A toy car's nose rests on a hard roller, 12 across and 3.6 wide, on a loose steel pin of 1.5 x 6. Design the holder that carries both into the hull from below. Datum: the floor under the drive axle, x forward.

The pin lies at x = 45.3, 6 above the floor. The hull's well is 7.8 wide and starts at x = 32.6. Its roof is 5.5 above the floor up to x = 38.7, then 12.5; the first part has a hole for a 1.7 thread-forming screw at x = 35.8. Two ribs in the well, 1.2 wide along x, come down to 6.75 above the floor, over the pin, from 2.1 outward on each side of the middle. The hull's skin is a curve of radius 22 about x = 32, 23.5 up, and is crowned across the car at radius 27.

A paw may press the nose down with 20 N. Hair and dust get in. 200,000 a year.

The pin's seats are open at the top. Roller and pin drop in from above, and once the fork is in its well, the hull's ribs close the seats. The 20 N therefore goes from the pin into the hull, and the fork only keeps the roller in place. The seats are 1.6 wide at the pin, which gives it 0.05 of play on each side. At 1.5 it would have none, and would have to be pushed in.

Acetal is slippery, but the roller is acetal too, so wear where it rubs on the cheeks must be tested. The cheeks are about 1.7 thick and stand 4 apart, 0.2 clear of the roller on each side. The seats are 6.3 long, since a standard pin of 6 may be 0.25 too long. They stop inside the cheeks, with 0.6 of acetal beyond each end, so the pin can't wander out. The cheeks are rounded at 3.3 about the pin, and end 2.7 above the floor there.

Behind the roller a bridge fills the shallow part of the well, flush with the hull's skin. One screw holds it, with 1.4 of acetal under the head, which lies below the skin. The core forms the roller's room and the seats from above, so no slide is needed.

The model, in build123d:

```python
"""Nose fork. The origin is over the drive axle, 23.5 above the floor."""

import functools
import math
from build123d import *

BODY_R, BODY_Z = 22, 23.5
REAR_X, NOSE_X = 2, 32  # centres of the round ends
CROWN_R = 27
SIDE_Y = 20
DRAFT = 0.6
SLOPE = math.tan(math.radians(DRAFT))
CLEAR_D = 1.95
HEAD_ROOM = 3.7
ROLLER_X = 45.3
ROLLER_D = 12
CHEEK_R = 3.3
ROLLER_Z = ROLLER_D / 2 - BODY_Z
AXLE_D, AXLE_L = 1.5, 6
SEAT_W, SEAT_L = 1.6, 6.3  # the pin drops in loosely, even if it is 0.25 too long
FORK_IN, FORK_OUT, FORK_FROM, FORK_TOP = 2, 3.85, 32.8, -12.6
WELL_FROM = 38.7
WELL_STEP = -18
FORK_SCREW_X, FORK_SEAT = 35.8, -19.4
UP = (Align.CENTER, Align.CENTER, Align.MIN)


def rod(x, y, z0, z1, d):
    return Solid.make_cylinder(d / 2, abs(z1 - z0), Plane((x, y, min(z0, z1))))


def rib(x0, x1, y0, y1, tip, root):
    """A rib or pocket of that size at its tip, drafted towards its root."""
    ends = [(tip, 0), (root, abs(root - tip) * SLOPE)]
    return Solid.make_loft([Wire.make_polygon([(x0 - e, y0 - e, z), (x1 + e, y0 - e, z), (x1 + e, y1 + e, z), (x0 - e, y1 + e, z)]) for z, e in ends], True)


def crown(y, inset=0):
    """How far the skin stands from the body's core line at y."""
    return BODY_R - CROWN_R + math.sqrt((CROWN_R - inset) ** 2 - y * y)


def carried_round(section):
    """The upper half of a body: the section is carried along the roof and down both round ends."""
    rear, front = section.moved(Pos(REAR_X, 0, 0)), section.moved(Pos(NOSE_X, 0, 0))
    with BuildPart() as half:
        extrude(rear, NOSE_X - REAR_X, dir=(1, 0, 0))
        revolve(front, Axis((NOSE_X, 0, 0), (0, 1, 0)), 90)
        revolve(rear, Axis((REAR_X, 0, 0), (0, -1, 0)), 90)
    return half.part


@functools.cache
def capsule(inset, side=1):
    """All that lies deeper than inset under the skin of the upper (1) or lower (-1) shell."""
    edge = crown(SIDE_Y, inset)
    with BuildSketch(Plane.YZ) as section:
        with BuildLine():
            ThreePointArc((-SIDE_Y, edge), (0, BODY_R - inset), (SIDE_Y, edge))
            Polyline((SIDE_Y, edge), (SIDE_Y, 0), (-SIDE_Y, 0), (-SIDE_Y, edge))
        make_face()
    return carried_round(section.sketch.face()).rotate(Axis.X, 90 - 90 * side)


def fork_slots():
    """The roller's room, and the seats of its pin, which are open at the top."""
    with BuildPart() as slots:
        add(rib(WELL_FROM + 0.2, 52, -FORK_IN, FORK_IN, -BODY_R, FORK_TOP))
        add(rib(ROLLER_X - SEAT_W / 2, ROLLER_X + SEAT_W / 2, -5, 5, ROLLER_Z + AXLE_D / 2, FORK_TOP))
        with BuildSketch(Plane.XZ):
            with Locations((ROLLER_X, ROLLER_Z + 2 - SEAT_W / 2)):
                SlotOverall(4, SEAT_W, rotation=90)
        extrude(amount=SEAT_L / 2, both=True)
    return slots.part


front = ROLLER_X + CHEEK_R
with BuildSketch(Plane.XZ.offset(FORK_IN)) as side:
    with BuildLine():
        heel = Vector(ROLLER_X, ROLLER_Z) + Vector(0, -CHEEK_R).rotate(Axis.Z, 4)
        ThreePointArc(heel, Vector(ROLLER_X, ROLLER_Z) + Vector(CHEEK_R, 0).rotate(Axis.Z, -45), (front, ROLLER_Z))
        Polyline((front, ROLLER_Z), (front + 0.15, FORK_TOP), (WELL_FROM + 0.15, FORK_TOP), (WELL_FROM + 0.05, WELL_STEP), (WELL_FROM - 1.5, WELL_STEP), (WELL_FROM - 1.5, heel.Y - 0.3), heel)
    make_face()
with BuildPart() as cheek:
    extrude(side.sketch, FORK_OUT - FORK_IN)
    face = cheek.faces().sort_by(Axis.Y)[0]
    fillet([e for e in face.edges() if e.center().X > WELL_FROM + 1 and e.center().Z < FORK_TOP - 1], 1.2)
with BuildPart() as bridge:
    with Locations(((FORK_FROM + WELL_FROM + 0.05) / 2, 0, -BODY_R)):
        Box(WELL_FROM + 0.05 - FORK_FROM, 2 * FORK_OUT, BODY_R + WELL_STEP, align=UP)
    add(capsule(0, -1), mode=Mode.INTERSECT)
with BuildPart() as fork:
    add([cheek.part, cheek.part.mirror(Plane.XZ), bridge.part])
    add(rib(FORK_FROM - 0.03, 52, 0.12 - FORK_OUT, FORK_OUT - 0.12, -BODY_R - 1, FORK_TOP), mode=Mode.INTERSECT)
    add(fork_slots(), mode=Mode.SUBTRACT)
    add(rod(FORK_SCREW_X, 0, -BODY_R, FORK_SEAT, HEAD_ROOM), mode=Mode.SUBTRACT)
    add(rod(FORK_SCREW_X, 0, FORK_SEAT, WELL_STEP, CLEAR_D), mode=Mode.SUBTRACT)

result = fork.part
```
